A light indoor robot car needs tyres that grip vinyl, wood and the edges of play mats.

- The axle runs 21 mm above the floor.
- The hub is 26 mm in diameter and 15 mm wide, measured to half the height of the 2 mm encoder teeth on its inner side; over the teeth it is 16 mm. A raised band, 28 mm in diameter and 10 mm wide, runs round its middle.
- The wheel turns in a window 22 mm wide and 44 mm long, in a plate whose underside is 5 mm above the axle.
- Each tyre carries 2 N. Climbing a 2 mm step takes 0.018 N m and a friction coefficient of 0.47.
- Pupils fit it by hand, without glue, and it must not creep round the hub.
- 10,000 tyres a year.

A friction coefficient of 0.47 at the step's edge rules out a hard rim. I use natural rubber, pressed between two mould halves that part along the middle of the tread.

The axle height fixes 42 mm outside. At 18 mm wide the tyre has 2 mm to spare on each side of the window. It is hollow, with 2.8 mm walls, so that it yields under only 2 N. Two beads sit on either side of the hub's raised band and cannot wander. Their 25.2 mm bore stretches 3% onto the 26 mm hub, which holds them without glue; creep under torque is to be tested.

The mould's core is 36.4 mm across inside that bore, so the tyre stretches 1.44 times as it is stripped off, which this rubber allows. Two rows of 18 grooves, 1.2 mm deep, are offset by half a pitch. A groove edge thus meets the step every 10° of turn.

The model, in CadQuery:

```python
"""Tyre."""

import math
import cadquery as cq

WHEEL_D = 42
TYRE_W = 18
TYRE_SHOULDER, TYRE_WALL, TYRE_GRIP = 4.5, 2.8, 0.8
BEAD_H, BEAD_W = 1.6, 4
LUGS, TREAD_DEPTH, GROOVE_W, ZIGZAG_W, ZIGZAG = 18, 1.2, 1.8, 1.1, 0.8
GROOVE_BOW = ((ZIGZAG, 0), (5, -0.9), (10, 1.2))  # across and along the tread
HUB_D = 26
HUB_W = 15
SIDES = (1, -1)


def tread_grooves():
    """Two staggered rows of bowed grooves and the zigzag between them."""
    r, step = WHEEL_D / 2, math.pi * (WHEEL_D - TREAD_DEPTH) / LUGS / 2
    plane = cq.Plane(origin=(r - TYRE_SHOULDER, 0, 0), xDir=(0, 0, 1), normal=(1, 0, 0))
    grooves = cq.Workplane()
    for side in SIDES:
        start, middle, end = ((side * across, along) for across, along in GROOVE_BOW)
        cutter = (
            cq.Workplane(plane)
            .moveTo(*start)
            .threePointArc(middle, end)
            .wire()
            .offset2D(GROOVE_W / 2)
            .extrude(TYRE_SHOULDER + 1)
            .moveTo(0, step / 2)
            .slot2D(
                math.hypot(2 * ZIGZAG, step) + ZIGZAG_W,
                ZIGZAG_W,
                math.degrees(math.atan2(step, -2 * side * ZIGZAG)),
            )
            .extrude(TYRE_SHOULDER + 1)
        )
        for i in range(LUGS):
            angle = (1 - side) * 90 / LUGS + i * 360 / LUGS
            grooves = grooves.union(cutter.rotate((0, 0, 0), (0, 0, 1), angle))
    floor = (
        cq.Workplane()
        .cylinder(TYRE_W + 2, r - TREAD_DEPTH)
        .edges("%CIRCLE")
        .fillet(TYRE_SHOULDER)
    )
    return grooves.cut(floor)


def tyre_room():
    """The air inside the tyre and the hub's place."""
    bore, crown, half = (HUB_D - TYRE_GRIP) / 2, WHEEL_D / 2 - TYRE_WALL, TYRE_W / 2
    corner = TYRE_SHOULDER / 2
    return (
        cq.Workplane("XZ")
        .moveTo(0, 0)
        .lineTo(crown, 0)
        .lineTo(crown, half - TYRE_WALL - corner)
        .tangentArcPoint((-corner, corner))
        .lineTo(bore + 1.5 * BEAD_H, half - TYRE_WALL)
        .lineTo(bore + BEAD_H, half - BEAD_W)
        .lineTo(bore, half - BEAD_W)
        .lineTo(bore, HUB_W / 2)
        .lineTo(bore + 0.5, half)
        .lineTo(0, half)
        .close()
        .revolve(360, (0, 0, 0), (0, 1, 0))
        .mirror("XY", union=True)
    )


result = (
    cq.Workplane()
    .cylinder(TYRE_W, WHEEL_D / 2)
    .edges("%CIRCLE")
    .fillet(TYRE_SHOULDER)
    .cut(tread_grooves())
    .cut(tyre_room())
)
```
